Three of these bring the cord's live, neutral and earth into a kettle's power base, and each feeds one contact spring. Datum: the centre of the joint with the spring; x toward the cord, z = 0 on the nylon seat.

- Receptacle: for 6.3 x 0.8 mm tabs to IEC 61210, detent hole at x = 6.8, nose 4.3 mm beyond; pushed on with 80 N and pulled off again.
- Spring: lies on z = 0.8. Two are joined by a 1.6 mm rivet, the earth's by a 2.2 mm thread-forming screw. Each spring has a notch 1.05 mm wide round x = 2.3, by which it must be aimed.
- Nylon housing: a slot 3.6 mm wide and 0.74 mm thick, centred on x = -3.3, runs down to z = -4.7. Above z = -1.06 it widens into a pocket. Cheeks stand behind x = -2.0.
- Damp air; 13 A; dies can't coin bevels.
- 3,000,000 a year.

One stamping should serve all three places, but for the earth tab's hole. It is 0.8 mm brass C260 from a progressive die, tumbled to ease the edges and nickel plated against damp. The nose is chamfered in plan only.

At the back a tang, 3.4 mm wide and 4.5 mm long, is bent down into the housing's slot, which grips its thickness by 0.06 mm. Two pairs of barbs stand out 0.3 mm and bite 0.2 mm into the slot's ends, against the pull of a receptacle coming off. The push is taken by the tang and by the tab's heel, which faces the cheeks.

A single 1.7 mm hole clears the rivet and is also the pilot for the screw, at 0.77 of its diameter. IEC 60335-1 lets a single screw carry the earth only if its thread is at least half its diameter long, here 1.1 mm, and 0.8 mm of plain brass would be 0.3 mm short. So the earth tab's hole is pierced at 0.9 mm and drawn down to 1.7 mm, which makes a collar 0.5 mm deep and 2.5 mm across. Drawing rounds the hole's mouth, by 0.2 mm at most, so 1.1 mm of the 1.3 mm is left for thread. That is still only about one and a half threads, and remains this joint's weak point. The other two tabs are pierced at 1.7 mm and have no collar, so the die needs punches that take turns; the program builds the earth tab. The housing's designer is asked for a recess 3 mm across and 0.6 mm deep under the collar. A half-sheared peg, 1 mm across and 0.4 mm high, fits the spring's notch and keeps it from turning.

The part in CadQuery (millimetres):

```python
"""Supply tab."""

import cadquery as cq

PLAY = 0.1
TAB_W, TAB_T, TAB_HOLE, TAB_NOSE, TAB_CHAMFER = 6.3, 0.8, 1.7, 4.3, 1.3
TAB_REACH = 6.8
SCREW_X = 15.6
SEAT_X = (12.7, 16.5)
TANG_W = 3.4
TANG_L = 4.5
BARB = 0.3
BARB_ZS = (-1.6, -2.9)
FIXING_HOLE = 1.7
EARTH = True  # False builds the live and neutral tabs, which have no collar
COLLAR_D, COLLAR_H = 2.5, 0.5  # drawn down from a 0.9 mm hole, whose mouth may be rounded by 0.2 at most
PEG_X, PEG_D, PEG_H = 2.3, 1, 0.4  # a half-sheared peg on each tab aims its leaf


def tab_nose(x):
    half = TAB_W / 2
    return [(x - TAB_CHAMFER, -half), (x, TAB_CHAMFER - half), (x, half - TAB_CHAMFER), (x - TAB_CHAMFER, half)]


TANG_X = SEAT_X[0] - TAB_T / 2 - SCREW_X
SHOULDER_X = TANG_X + 1.5 * TAB_T + PLAY  # the tab's heel, which takes the push of a receptacle
SUPPLY_TAB_OUTLINE = [*tab_nose(TAB_REACH + TAB_NOSE), (SHOULDER_X, TAB_W / 2), (SHOULDER_X, -TAB_W / 2)]
TANG_EDGE = [(TANG_W / 2 + out, z) for z in BARB_ZS for out in (0, BARB)] + [(TANG_W / 2 - 0.3, -TANG_L)]  # half width and height, toward the tip

# The side view of the bent strip, with an inner bend radius of TAB_T
strip = (
    cq.Workplane("XZ")
    .moveTo(TANG_X - TAB_T / 2, -TANG_L)
    .vLineTo(-TAB_T)
    .tangentArcPoint((2 * TAB_T, 2 * TAB_T))
    .hLineTo(SHOULDER_X + 0.5)
    .vLineTo(0)
    .hLineTo(TANG_X + 1.5 * TAB_T)
    .tangentArcPoint((-TAB_T, -TAB_T))
    .vLineTo(-TANG_L)
    .close()
    .extrude(TAB_W / 2, both=True)
)

edge = [(TANG_W / 2, TAB_T), *TANG_EDGE]
tang = (
    cq.Workplane("YZ")
    .polyline([(-y, z) for y, z in edge] + edge[::-1])
    .close()
    .extrude(2 * TANG_X)
    .intersect(strip)
)

plate = (
    cq.Workplane("XY")
    .polyline(SUPPLY_TAB_OUTLINE)
    .close()
    .extrude(TAB_T)
    .edges("|Z")
    .fillet(0.4)
    .cut(cq.Workplane("XY").circle(FIXING_HOLE / 2).extrude(TAB_T))
    .cut(cq.Workplane("XY").center(TAB_REACH, 0).circle(TAB_HOLE / 2).extrude(TAB_T))
)

peg = cq.Workplane("XY").center(PEG_X, 0).circle(PEG_D / 2).extrude(PEG_H)

if EARTH:  # the collar lengthens the screw's thread
    collar = cq.Workplane("XY").circle(COLLAR_D / 2).circle(FIXING_HOLE / 2).extrude(-COLLAR_H)
    plate = plate.union(collar)

result = tang.union(plate).union(peg.translate((0, 0, TAB_T))).cut(peg)
```
